On a 3 mm hinge pin between two cheeks 14.8 mm apart sits a drone's folding fin, 1.5 mm thick, and it must stay in the middle while it swings through 90°. The space on each side of it needs a spacer; on one side a torsion spring surrounds the pin, 10.2 mm inside when the fin is open and about 9.6 mm when it is folded and the coil has tightened. The hinge is outdoors and gets no grease, and with two spacers to each of four fins, 800 are used a year.

Each side has (14.8 − 1.5) / 2 = 6.65 mm, so I make the spacer 6.55 mm long and leave 0.1 mm for free movement. Acetal runs dry against the fin and doesn't rust, and it turns quickly from bar.

The bore is 3.1 mm, loose on the pin. The outside is 8.5 mm. That gives the thin fin a broad face to lean on, and steadies the coil from within, yet leaves about 0.5 mm all round when the spring is at its tightest. At 9.6 mm the folded coil would grip it. The side without a spring could take another size, but one part for both sides can't be mixed up. All edges have 0.3 mm chamfers, so it slides in beside the fin.

The part in FreeCAD (millimetres):

```python
"""Fin sleeve."""

import FreeCAD as App
import Part
from FreeCAD import Vector

END_PLAY = 0.05
FIN_T = 1.5
HOLDER_W = 18
CHEEK_T = 1.6
FIN_PIN_D = 3
FIN_SLEEVE_D = 8.5


def half_section(points):
    """Half of a round piece's section, from (radius, z) corners."""
    corners = [Vector(r, 0, z) for r, z in points]
    return Part.Face(Part.makePolygon(corners + corners[:1]))


def sleeve(outside, inside, length, edge=0.3):
    return [(inside / 2 + edge, 0), (outside / 2 - edge, 0), (outside / 2, edge), (outside / 2, length - edge), (outside / 2 - edge, length),
            (inside / 2 + edge, length), (inside / 2, length - edge), (inside / 2, edge)]


def turned(points):
    return half_section(points).revolve(Vector(0, 0, 0), Vector(0, 0, 1), 360)


FIN_SLEEVE = sleeve(FIN_SLEEVE_D, FIN_PIN_D + 0.1, (HOLDER_W - FIN_T) / 2 - CHEEK_T - 2 * END_PLAY)

result = turned(FIN_SLEEVE)
Part.show(result)
```
